Design the screw that moves a vacuum valve's poppet through 17 mm when a hand knob is turned. Heights are from the recess floor of the poppet's thrust pad, valve shut.

- Bronze pad: recess 5 mm across, 2 mm deep, in a 15 mm pocket.
- Lifting washer: bronze, 10.2 mm bore, underside at 5.3 mm when held up against the circlip. It drops over the stem from above.
- Circlip over the washer: top at 7.3 mm, lugs reaching in to an 8.3 mm circle. It is fitted last, with angled pliers.
- Fixed bronze nut: Tr10x2, from 25.7 to 35.7 mm.
- Knob insert: underside at 36.7 mm, bore 7 mm and 16 mm deep, with an M5 set screw at 44.7 mm.

Shutting takes 450 N and at most 1 N·m. A heavy hand gives 1.5 N·m, which pushes the pad with 1.6 kN or pulls the washer with 1.1 kN. The stem runs greased in room air and is baked to 150 °C. 3,000 a year.

The stem has to push hard with little friction, and also pull. It is turned from 17-4PH, which is strong and does not gall on bronze, then passivated.

It pushes through a 4.9 mm pivot with a 4.3 mm end face. At a friction of 0.15 this drags only 450 × 0.15 × 0.00143 = 0.10 N·m. At 1.6 kN it presses the pad with 1,600 / 14.5 = 110 MPa, which is high for bronze and must be tested.

A 14 mm collar, 2.5 mm thick, lifts the washer. Above it the stem narrows to 7 mm for 6.5 mm, because the circlip's lugs would foul a 10 mm shank; the pliers need this room too. At 1.6 kN the neck is pressed with 1,600 / (π/4 × 7²) = 42 MPa.

The Tr10x2 thread runs from 11.5 to 36.7 mm, so it fills the nut when shut and keeps 6.9 mm in it when open, lead-ins included. The 6.95 mm end has a milled flat, 2.7 mm from the axis, for the set screw.

The part in build123d (millimetres):

```python
"""Stem. Its z = 0 is the underside of the collar, 2.5 mm above the recess floor of the thrust pad."""

from math import radians, tan
from build123d import *

EDGE, FIT = 0.3, 0.1  # broken edges; play in sockets and guides
SHELL_Z = 38
SEAT_T = 4
SEAT_Z = SHELL_Z + SEAT_T
STROKE, LIFT = 17, 10  # full stroke, and how far the valve stands open
THRUST_T = 1
END_PLAY = 0.2
PIVOT_D = 5
PIVOT_L = 2.5
THRUST_FLOOR = 2
CLIP_SLOT = 1.1
CLIP_EDGE = 1.4
POPPET_Z = SEAT_Z + LIFT
STEM_D = 10
PITCH = 2
ROOT_D = 7.5
NUT_BORE = 8
ROOT_W = 0.65
STOP_Z = 87
COLLAR_D, COLLAR_T, NECK_D, NECK_L = 14, 2.5, 7, 6.5  # the neck leaves room for angled circlip pliers
POPPET_H = STOP_Z - STROKE - SEAT_Z
POCKET = CLIP_EDGE + CLIP_SLOT + END_PLAY + THRUST_T + COLLAR_T + PIVOT_L + THRUST_FLOOR
FLOOR_Z = POPPET_Z + POPPET_H - POCKET
STEM_Z = FLOOR_Z + THRUST_FLOOR + PIVOT_L  # underside of the collar
KNOB_Z = 108
END_D = 7
END_L = 15
FLAT = 2.7
SET_Z = 8
THREAD_FROM, THREAD_TO = COLLAR_T + NECK_L, KNOB_Z - STEM_Z


def rim(part, d, z):
    """The round edges of diameter d at height z."""
    return [e for e in part.edges().filter_by(GeomType.CIRCLE) if abs(e.radius - d / 2) < 1e-4 and abs(e.arc_center.Z - z) < 1e-4]


def barrel(d, z0, z1, mode=Mode.ADD):
    """A cylinder on the z axis from z0 to z1."""
    add(Solid.make_cylinder(d / 2, z1 - z0, Plane.XY.offset(z0)), mode=mode)


def thread_groove(root_d, mouth_d):
    """One right-hand turn of a 30 degree groove, starting on +x at z = 0."""
    root, mouth = root_d / 2, mouth_d / 2
    wide = ROOT_W / 2 + abs(mouth - root) * tan(radians(15))
    with BuildPart() as groove:
        with BuildLine():
            Helix(PITCH, PITCH, root)
        with BuildSketch(Plane.XZ):
            Polygon((root, -ROOT_W / 2), (mouth, -wide), (mouth, wide), (root, ROOT_W / 2), align=None)
        sweep(is_frenet=True)
    return groove.part


end, lead_in, groove = THREAD_TO + END_L, (STEM_D - NUT_BORE) / 2, thread_groove(ROOT_D, STEM_D + 0.4)
with BuildPart() as stem:
    barrel(STEM_D, THREAD_FROM, THREAD_TO)
    chamfer(stem.edges().filter_by(GeomType.CIRCLE), lead_in)
    for turn in range(int(THREAD_FROM / PITCH) - 1, int(THREAD_TO / PITCH) + 1):
        add(Pos(0, 0, turn * PITCH) * groove, mode=Mode.SUBTRACT)
    barrel(NECK_D, COLLAR_T, THREAD_FROM)
    barrel(COLLAR_D, 0, COLLAR_T)
    barrel(PIVOT_D - FIT, -PIVOT_L, 0)
    barrel(END_D - FIT / 2, THREAD_TO, end)
    chamfer(rim(stem, END_D - FIT / 2, end) + rim(stem, PIVOT_D - FIT, -PIVOT_L), EDGE)
    with Locations((0, FLAT, THREAD_TO + SET_Z)):
        Box(END_D, END_D, END_D, align=(Align.CENTER, Align.MIN, Align.CENTER), mode=Mode.SUBTRACT)

result = stem.part
```
